Under a seam welder head's deck, a ball screw feeds the carriage along two shafts. The rear support carries the screw's fixed bearing, the motor and the shafts' rear ends. Datum: rear face, screw axis; x right as seen from the front, y forward, z up, mm.

- Deck underside at z 32: M6 screws at x ±45/±100, 5 mm dowels at x ±86, all at y 9.5. The dowels' spacing isn't exact.
- Motor block behind: register 49.9 x 2, M5 screws on a 47.14 square.
- Bearing in front: flange 52 across, seated at y 11, M4 on a 42 circle; its nut, 21 across, reaches back to y 1.
- Shafts: 16 across, at x ±70, z 10, ending at y 7, each with an M6 thread.
- Limit switch M8 x 1 at x −70, z −15; cable tray M4 at x −36, y 9.5, below; tie mount for the switch's lead, M3 in the left end at y 6, z −4.
- Screw thrust: 360 N at most. 30 a year.

Motor, bearing and both shafts must stay in line, so one bar holds all of them: 220 x 62 x 19 mm, milled from 6061-T6.

- **Middle bore.** From behind, a 50 mm seat centres the motor block. From the front, a 52.1 mm seat, 8 mm deep, takes the bearing. Between them stays a web of 8.5 mm, which bears the thrust and holds the M4 threads. A 28 mm hole through it clears the turning nut.
- **Shafts.** Their seats are 12 mm deep. The 7 mm behind them takes countersunk M6 screws.
- **Deck.** One dowel enters a reamed hole, the other a 7 mm long slot in line with it, so their spacing may be 1 mm out.
- **Thrust.** It acts 32 mm below the deck: 360 x 32 = 11.5 N m. With the screws 9.5 mm from the edge, each of the four pulls about 300 N, little for an M6.
- **Depth.** The bar reaches 30 mm below the axis, which leaves 3.9 mm under the lower M5 threads.

CAD program (CadQuery, mm):

```python
"""Rear support.

The origin lies on the screw's axis in the rear face. Here y points backward, against the brief's: the bar lies at y 0 to -19.
"""

import cadquery as cq

DECK_T = 10
DECK_Z = 96
UNDER_Z = DECK_Z - DECK_T
TRAY_X = -36
SEAT_WALL = 11
REGISTER_D, REGISTER_H = 50, 2  # centres a motor block on its plate
NEMA23_PITCH = 47.14
FK_D = 52
FK_CIRCLE = 42
NUT_ROOM = 28
SHAFT_D = 16
SHAFT_WALL = 7
SENSOR_THREAD = (8, 1)
SUPPORT_W = 220
SUPPORT_T = 19
SUPPORT_DROP = 30
SUPPORT_BOLTS, SUPPORT_DOWELS = (-100, -45, 45, 100), (-86, 86)
FEED_SCREW_Z = 54
FEED_SHAFT_X = 70
FEED_SHAFT_Z = 64
FEED_SENSOR_Z = 39
PITCH = {3: 0.5, 4: 0.7, 5: 0.8, 6: 1, 8: 1.25}
CLEAR = {3: 3.4, 4: 4.5, 5: 5.5, 6: 6.6, 8: 9}
PILOT_PLAY = 0.1  # round a bought unit's pilot
LEAD_IN = 0.5
DOWEL = 5
DOWEL_SEAT, DOWEL_SLOT = 12, (7, DOWEL + 0.02)  # of each pair at the deck, one dowel enters a reamed hole and the other a slot that points at it
REAR_LIMIT = (-SUPPORT_W / 2, -6, -4)  # the tie mount


def tap(body, face, places, m, deep):
    """Blind threads, with the core hole two pitches deeper."""
    body = body.copyWorkplane(face).pushPoints(places).hole(m, deep)
    return body.copyWorkplane(face).pushPoints(places).hole(m - PITCH[m], deep + 2 * PITCH[m])


def motor_seat():
    """Seats for the motor block on the rear face and the FK10 bearing in front of it."""
    register, pilot = REGISTER_D / 2, (FK_D + PILOT_PLAY) / 2
    return (
        cq.Workplane("XY")
        .polyline([
            (0, 0),
            (register + LEAD_IN, 0),
            (register, -LEAD_IN),
            (register, -REGISTER_H - 0.5),
            (NUT_ROOM / 2, -REGISTER_H - 0.5),
            (NUT_ROOM / 2, -SEAT_WALL),
            (pilot, -SEAT_WALL),
            (pilot, LEAD_IN - SUPPORT_T),
            (pilot + LEAD_IN, -SUPPORT_T),
            (0, -SUPPORT_T),
        ])
        .close()
        .revolve(360, (0, 0, 0), (0, 1, 0))
    )


def shaft_seat(m=6):
    """A countersunk screw hole from the rear face, with the shaft's seat in front of it."""
    clear = CLEAR[m] / 2
    sink = m / 2 + 0.62 * m
    return (
        cq.Workplane("XY")
        .polyline([
            (0, 0),
            (sink, 0),
            (clear, clear - sink),
            (clear, -SHAFT_WALL),
            (SHAFT_D / 2, -SHAFT_WALL),
            (SHAFT_D / 2, LEAD_IN - SUPPORT_T),
            (SHAFT_D / 2 + LEAD_IN, -SUPPORT_T),
            (0, -SUPPORT_T),
        ])
        .close()
        .revolve(360, (0, 0, 0), (0, 1, 0))
    )


# A cross bar under the deck, with the screw's axis at the origin
top = UNDER_Z - FEED_SCREW_Z
middle = -SUPPORT_T / 2
support = cq.Workplane("XY", origin=(0, middle, -SUPPORT_DROP)).box(
    SUPPORT_W, SUPPORT_T, SUPPORT_DROP + top, centered=(True, True, False)
)

# A reamed hole and a slot in line with it: the dowels go in however their distance scatters
deck_face = cq.Workplane("XY", origin=(0, middle, top))
support = tap(support, deck_face, [(x, 0) for x in SUPPORT_BOLTS], 6, 14)
support = (
    support.copyWorkplane(deck_face)
    .pushPoints([(SUPPORT_DOWELS[0], 0)])
    .hole(DOWEL, DOWEL_SEAT)
    .copyWorkplane(deck_face)
    .pushPoints([(SUPPORT_DOWELS[1], 0)])
    .slot2D(*DOWEL_SLOT)
    .cutBlind(-DOWEL_SEAT)
)

for k in (-1, 1):
    support = support.cut(shaft_seat().translate((k * FEED_SHAFT_X, 0, FEED_SHAFT_Z - FEED_SCREW_Z)))

support = tap(support, cq.Workplane("YX", origin=(TRAY_X, middle, -SUPPORT_DROP)), [(0, 0)], 4, 9)

front = cq.Workplane("XZ")  # lies in the rear face and points forward
support = (
    support.copyWorkplane(front)
    .pushPoints([(-FEED_SHAFT_X, FEED_SENSOR_Z - FEED_SCREW_Z)])
    .circle(SENSOR_THREAD[0] / 2)
    .cutBlind(SUPPORT_T)
)

support = (
    support.cut(motor_seat())
    .copyWorkplane(front)
    .rarray(NEMA23_PITCH, NEMA23_PITCH, 2, 2)
    .circle(5 / 2)
    .cutBlind(SUPPORT_T)
    .copyWorkplane(front)
    .polarArray(FK_CIRCLE / 2, 45, 360, 4)
    .circle(4 / 2)
    .cutBlind(SUPPORT_T)
)

support = tap(support, cq.Workplane("ZY", origin=REAR_LIMIT), [(0, 0)], 3, 6)

result = support
```
